We need the side plate that closes a gripper's housing beside its left finger. It also keeps the finger's loose base shaft from sliding out.

Datum: centre of the robot's mounting face; x right, y toward the thumb, z up.

- The housing's outer face is at x −37.5, its inner face at −34.5. The plate fills a step in that wall: sill at z 67.5, rear edge from (y −15.3, z 67.5) to (−11.2, 97), corner radii 1.6 and 1.8. Behind this edge the wall's top is at z 97.
- The housing's front is at y −36, and its upright corner there has a radius of 4. A shoulder ends at y 14.
- The shaft's end is at x −34, y −27, z 87. The finger sweeps up to x −32.5.
- Fixing points: an M2 thread in the finger's seat at y −26.7, z 72.4, and an M2 clearance hole through the wall at y 5.7, z 84.7. Behind that hole, y 2.2 to 8.8 is free up to z 101.3, 8 mm deep.

It sees only knocks and coolant. Volume: 200 a year.

The plate has to lie flush in a 3 mm step and also reach a screw hole from behind the wall. A flat sheet can't do both, so I mill plate and lug in one piece from 6061 and anodise it black.

The plate is 3 mm thick. Its edges stand 0.1 mm off the sill and the step's rear edge. Its outer corner has a radius of 1.8 against the housing's 1.6, and its inner corner 1.6 against 1.8, so neither corner binds.

The lug is 6 mm wide and 4.5 mm deep. It hangs 16.5 mm down behind the wall and holds 4.5 mm of M2 thread. The front screw's head sinks into a counterbore 2 mm deep.

The inner face is 0.5 mm from the shaft's end and 2 mm from the finger. The plate rises to z 118 with a sloping brow. The exposed rim has a 1.2 mm bevel, and the seams have 0.3 mm. At the upright front edge that bevel is too small: the housing's corner below it is rounded to 4 mm, so a bevelled plate would stand up to 0.9 mm proud there and could catch. That edge is therefore rounded to the same 4 mm, about x −33.5, y −32, and lies flush with the corner.

CAD program (FreeCAD, mm):

```python
"""Left cheek."""

import math

import FreeCAD as App
import Part
from FreeCAD import Vector

CLEARANCE = {1.6: 1.8, 2: 2.2, 2.5: 2.7, 3: 3.4, 6: 6.6}
COUNTERBORE = {1.6: 3.2, 2: 4.1, 6: 10.4}
SEAM = 0.3  # edge break on each side of a seam
LOOSE = 0.1
HALF_WIDTH = 37.5
FRONT = -36
STEP = 14
CORNER = 4  # radius of the housing's upright front corner
WALL = 3
SILL = 67.5
UPPER_SEAM = 97
TOP = 118
CHEEK_SCREW = (-26.7, 72.4)
CHEEK_LUG_SCREW = (5.7, 84.7)
CHEEK_EDGE = ((-15.3, SILL), (-11.2, UPPER_SEAM))
CHEEK_KNEE, CHEEK_BROW, CHEEK_BEVEL = 101.3, -18, 1.2
CHEEK_LUG = (6, 4.5)
CHEEK_LUG_Z = (80.5, 101)


def rounded(*corners):
    """An outline through corners (x, y) or (x, y, radius)."""
    points = [Vector(corner[0], corner[1], 0) for corner in corners]
    starts, ends, arcs = [], [], []
    for i, (x, y, *radius) in enumerate(corners):
        start = end = points[i]
        if radius:
            r = radius[0]
            back = (points[i - 1] - points[i]).normalize()
            ahead = (points[(i + 1) % len(points)] - points[i]).normalize()
            half = back.getAngle(ahead) / 2
            start = points[i] + back * (r / math.tan(half))
            end = points[i] + ahead * (r / math.tan(half))
            middle = points[i] + (back + ahead).normalize() * (r / math.sin(half) - r)
            arcs.append(Part.Arc(start, middle, end).toShape())
        else:
            arcs.append(None)
        starts.append(start)
        ends.append(end)
    edges = []
    for i, arc in enumerate(arcs):
        if arc:
            edges.append(arc)
        edges.append(Part.LineSegment(ends[i], starts[(i + 1) % len(starts)]).toShape())
    return Part.Face(Part.Wire(edges))


def upright(outline, x):
    """The outline stood up in the YZ plane at x."""
    turn = App.Rotation(Vector(1, 1, 1), 120)  # x to y, y to z
    return outline.transformed(App.Placement(Vector(x, 0, 0), turn).toMatrix())


def bore(part, place, diameter, depth):
    """The part with a hole that runs inwards along -x from place."""
    return part.cut(Part.makeCylinder(diameter / 2, depth, Vector(*place), Vector(-1, 0, 0)))


def counterbore(part, place, size, seat, depth):
    part = bore(part, place, COUNTERBORE[size], seat)
    return bore(part, place, CLEARANCE[size], depth)


def end_edges(part):
    """The rim of the outer face."""
    return [edge for edge in part.Edges if edge.CenterOfMass.x > HALF_WIDTH - 0.01]


def make_right_cheek():
    inside = HALF_WIDTH - WALL
    (foot_y, _), (head_y, _) = CHEEK_EDGE
    outline = rounded((FRONT, SILL + LOOSE), (foot_y - LOOSE, SILL + LOOSE, 1.8), (head_y - LOOSE, UPPER_SEAM, 1.6), (STEP, UPPER_SEAM),
                      (STEP, TOP, 2), (CHEEK_BROW, TOP, 10), (FRONT, CHEEK_KNEE, 3))
    cheek = upright(outline, inside).extrude(Vector(WALL, 0, 0))
    cheek = cheek.makeChamfer(CHEEK_BEVEL, [edge for edge in end_edges(cheek)
                                            if edge.CenterOfMass.z > UPPER_SEAM + 1 or edge.CenterOfMass.y < FRONT + 0.1])
    cheek = cheek.makeChamfer(SEAM, [edge for edge in end_edges(cheek)
                                     if edge.CenterOfMass.z < UPPER_SEAM + 1 and edge.CenterOfMass.y > FRONT + 2])

    # the front edge follows the housing's corner, which takes its bevel away
    housing = rounded((0, FRONT), (HALF_WIDTH, FRONT, CORNER), (HALF_WIDTH, STEP + 1), (0, STEP + 1))
    cheek = cheek.common(housing.extrude(Vector(0, 0, TOP + 1))).removeSplitter()

    # lug behind the frame's wall
    y0, y1 = CHEEK_LUG_SCREW[0] - CHEEK_LUG[0] / 2, CHEEK_LUG_SCREW[0] + CHEEK_LUG[0] / 2
    z0, z1 = CHEEK_LUG_Z
    lug = upright(rounded((y0, z0, 1.5), (y1, z0, 1.5), (y1, z1, 1.5), (y0, z1, 1.5)), inside - CHEEK_LUG[1])
    cheek = cheek.fuse(lug.extrude(Vector(CHEEK_LUG[1], 0, 0))).removeSplitter()

    cheek = bore(cheek, (inside, *CHEEK_LUG_SCREW), 2, CHEEK_LUG[1])
    return counterbore(cheek, (HALF_WIDTH, *CHEEK_SCREW), 2, 2, WALL)


result = make_right_cheek().mirror(Vector(0, 0, 0), Vector(1, 0, 0))
Part.show(result)
```
